Six officers leave a raised, armoured platform through a doorway in its curved front wall. Design the bare leaf of the door, which slides sideways inside that wall and must resist handgun fire.

Datum: the wall's vertical centre axis, at floor level; angles from straight ahead.
- Wall's inner radius 2,056 mm. Doorway ±9.2°, from 15 to 1,775 mm up.
- Guides at 0–15 and 1,775–1,790 mm, slotted from radius 2,021.4 to 2,032.4.
- Rollers on 16 mm studs: two at ±8°, 32.5 mm up, and one at 0°, 1,756.5 mm up, which needs 4 mm of setting either way.
- A window frame, 400 × 590 mm outside, centred at 0° and 1,370 mm up.
- Headroom to 1,830 mm.

Window and fittings add about 60 kg. It is moved by hand, in all weathers. One per platform, 12 a year.

To slide along the wall, the leaf must share its centre. I roll it to 2,030 mm outside radius, which leaves 26 mm to the wall for the rollers.

It is 8 mm wear steel of 450 HB, laser-cut. That plate has no ballistic certificate, so a sample must be shot before release. In the 11 mm guide slots 8 mm leaves 3 mm of play for rolling errors.

The leaf spans ±10.4°, so it overlaps the doorway by 42 mm at each side. It runs from 3 to 1,800 mm above the floor, so its lower edge stays in the bottom guide and its upper edge passes through the top one.

The lower studs get round 16.2 mm holes, because they set the door's height. The top one gets an upright slot 24 mm high, so its roller can be set to the guide after welding. The window opening is 0.3 mm larger than its frame.

The bare leaf weighs 68 kg. With its window each lower roller carries about 630 N, and the door still rolls by hand.

The model, in CadQuery:

```python
"""Sliding door. The origin lies on the wall's centre axis, 330 mm below the floor; z points up and -x straight ahead."""

import math
import cadquery as cq

PIVOT_PLAY = 0.2
WINDOW = (300, 490)
SURROUND_W = 50
CUT_PLAY = 0.3
WALL_T = 8
FLOOR_Z = 330
SLIDER_HALF = 10.4
SLIDER_R = 2030
GUIDE_T = 15
DOORWAY_TOP = 2105
ROLLER_D = 35
ROLLER_STUD = 16
ROLLER_ANGLE = 8
TOP_ROLLER_PLAY, TOP_ROLLER_SET = 1, 4  # the top roller is set to its guide after welding, in an upright slot
WINDOW_Z = 1700

SEAT_SIZE = [size + 2 * SURROUND_W for size in WINDOW]
SLIDER_INNER, GUIDE_TOP = SLIDER_R - WALL_T, FLOOR_Z + GUIDE_T
SLIDER_ROLLERS = [(-ROLLER_ANGLE, GUIDE_TOP + ROLLER_D / 2), (ROLLER_ANGLE, GUIDE_TOP + ROLLER_D / 2), (0, DOORWAY_TOP - ROLLER_D / 2 - TOP_ROLLER_PLAY)]


def arc_plate(radii, zs, angles):
    """A part of a ring about z."""
    return (
        cq.Workplane("XZ")
        .moveTo(sum(radii) / 2, sum(zs) / 2)
        .rect(radii[1] - radii[0], zs[1] - zs[0])
        .revolve(angles[1] - angles[0], (0, 0, 0), (0, 1, 0))
        .rotate((0, 0, 0), (0, 0, 1), 180 + angles[0])
    )


def window_cut(radius, angle):
    """The opening that a window seat is welded into."""
    half, high = math.degrees(math.asin((SEAT_SIZE[0] + CUT_PLAY) / 2 / (radius - WALL_T))), (SEAT_SIZE[1] + CUT_PLAY) / 2
    return arc_plate((radius - 2 * WALL_T, radius + WALL_T), (WINDOW_Z - high, WINDOW_Z + high), (angle - half, angle + half))


door = arc_plate((SLIDER_INNER, SLIDER_R), (FLOOR_Z + 3, DOORWAY_TOP + GUIDE_T + 10), (-SLIDER_HALF, SLIDER_HALF))
door = door.cut(window_cut(SLIDER_R, 0))

*lower, (_, top) = SLIDER_ROLLERS
for angle, z in lower:
    stud_hole = (
        cq.Workplane("YZ", origin=(SLIDER_R, 0, z))
        .circle((ROLLER_STUD + PIVOT_PLAY) / 2)
        .extrude(2 * WALL_T, both=True)
        .rotate((0, 0, 0), (0, 0, 1), 180 + angle)
    )
    door = door.cut(stud_hole)

half, high = math.degrees((ROLLER_STUD + CUT_PLAY) / 2 / SLIDER_INNER), ROLLER_STUD / 2 + TOP_ROLLER_SET
door = door.cut(arc_plate((SLIDER_INNER - WALL_T, SLIDER_R + WALL_T), (top - high, top + high), (-half, half)))

result = door
```
